A stall's hollow top beam joins its cabinet column to a post across the cow lane. This part is the beam's floor. Datum: the column's front left corner, at its top; x runs along the stall, y across it.

- Rests on the column, whose top has corners (0, 0), (590, 0), (723, 330) and (0, 330), and on a post 305 × 102 centred at (837, 1380).
- A lid 98 high inside drops over it. The lid's inner face stands 9 outside the outline (0, 0), (590, 0), (1125, 1324), (1125, 1510), (585, 1510), (0, 330).
- Gate spindles, 49 in diameter, pass at (640, 1380) and (1035, 1380). The first one's bearing pushes sideways with up to 6 kN.
- Two air cylinders stand on pads 140 × 60 at (552, 995) and (798, 1069), and thrust 1.2 kN, 47 above the floor.
- A 76.2 feed pipe passes at (325, 470). Cable entries for 60 holes sit at (185, 150) and (695, 960).
- Hosed daily with acid and alkali. 300 a year.

The floor spans about a metre between column and post, and takes the gates' bearing loads in its own plane. Sheet is good at that, but a flat sheet would sag and twist under the cylinders. I fold all six sides up by 60 mm, which makes a stiff tray and a rim for the lid to hang over.

It is 3 mm stainless 304, laser cut and folded, with the corners relieved so that the flanges don't collide. The blank needs no tool, and every hole is cut in the same pass, so the two spindle holes keep their distance.

The outline stands 7 mm outside the given one, which leaves 2 mm to the lid all round. The spindle holes are 61 mm, clear of the 49 mm spindles, and their bearing housings are welded on top. The housings set the axes, so a stepped plug centres each one on its hole while it is welded. The feed pipe's hole has only 0.2 mm of play, so that it can be welded tight.

The part in CadQuery (millimetres):

```python
"""Beam floor. The column's front left corner, the datum, is at x = -1145, y = 0 here, and its top at z = 0."""

import math
import cadquery as cq

GAUGE11 = 3.04
UP = cq.Vector(0, 0, 1)
COLUMN_X = (-1145, -555)
COLUMN_DEPTH = 330
BEAM_SLANT = 22
BEAM_LEAN = math.tan(math.radians(BEAM_SLANT))
BEAM_END_X, BEAM_END_Y, BEAM_OVERHANG = (-560, -20), 1510, 7
BEAM_PLAN = [
    (COLUMN_X[0], 0),
    (COLUMN_X[1], 0),
    (BEAM_END_X[1], (BEAM_END_X[1] - COLUMN_X[1]) / BEAM_LEAN),
    (BEAM_END_X[1], BEAM_END_Y),
    (BEAM_END_X[0], BEAM_END_Y),
    (COLUMN_X[0], COLUMN_DEPTH),
]
GATE_LINE = 1380
FEED_INLET = (-820, 470)
FEED_TUBE = (76.2, 2)
CONDUIT = 60
COLUMN_CONDUIT = (-960, 150)
LOCK_CONDUIT = (-450, 960)
GATE_HINGE_X = {"exit": -505, "entry": -110}


def bend_radius(thick):
    return thick * (1 if thick < 3 else 1.25 if thick < 6 else 1.5)


def tray(corners, overhang, thick, height):
    """A sheet on z = 0 with its sides folded up and its corners relieved; its outside overhangs the corners."""
    bend = thick + bend_radius(thick)
    flat = (
        cq.Workplane("XY")
        .polyline(corners)
        .close()
        .offset2D(overhang - bend, "intersection")
        .extrude(thick)
    )
    body = flat.edges("|Z").chamfer(thick)
    for side in flat.faces("#Z").vals():
        middle, outward = side.Center(), side.normalAt()
        length = side.Area() / thick - 2 * thick
        plane = cq.Plane(
            origin=(middle.x, middle.y, 0), xDir=outward, normal=outward.cross(UP)
        )
        flange = (
            cq.Workplane(plane)
            .moveTo(-thick / 2, 0)
            .lineTo(0, 0)
            .tangentArcPoint((bend, bend), relative=False)
            .lineTo(bend, height)
            .lineTo(bend - thick, height)
            .lineTo(bend - thick, bend)
            .tangentArcPoint((0, thick), relative=False)
            .lineTo(-thick / 2, thick)
            .close()
            .extrude(length / 2, both=True)
        )
        body = body.union(flange)
    return body


def holes(points, diameter, depth):
    return cq.Workplane("XY").pushPoints(points).circle(diameter / 2).extrude(depth)


floor = (
    tray(BEAM_PLAN, BEAM_OVERHANG, GAUGE11, 60)
    .cut(holes([(x, GATE_LINE) for x in GATE_HINGE_X.values()], 61, GAUGE11))
    .cut(holes([FEED_INLET], FEED_TUBE[0] + 0.2, GAUGE11))
    .cut(holes([COLUMN_CONDUIT, LOCK_CONDUIT], CONDUIT, GAUGE11))
)

result = floor
```
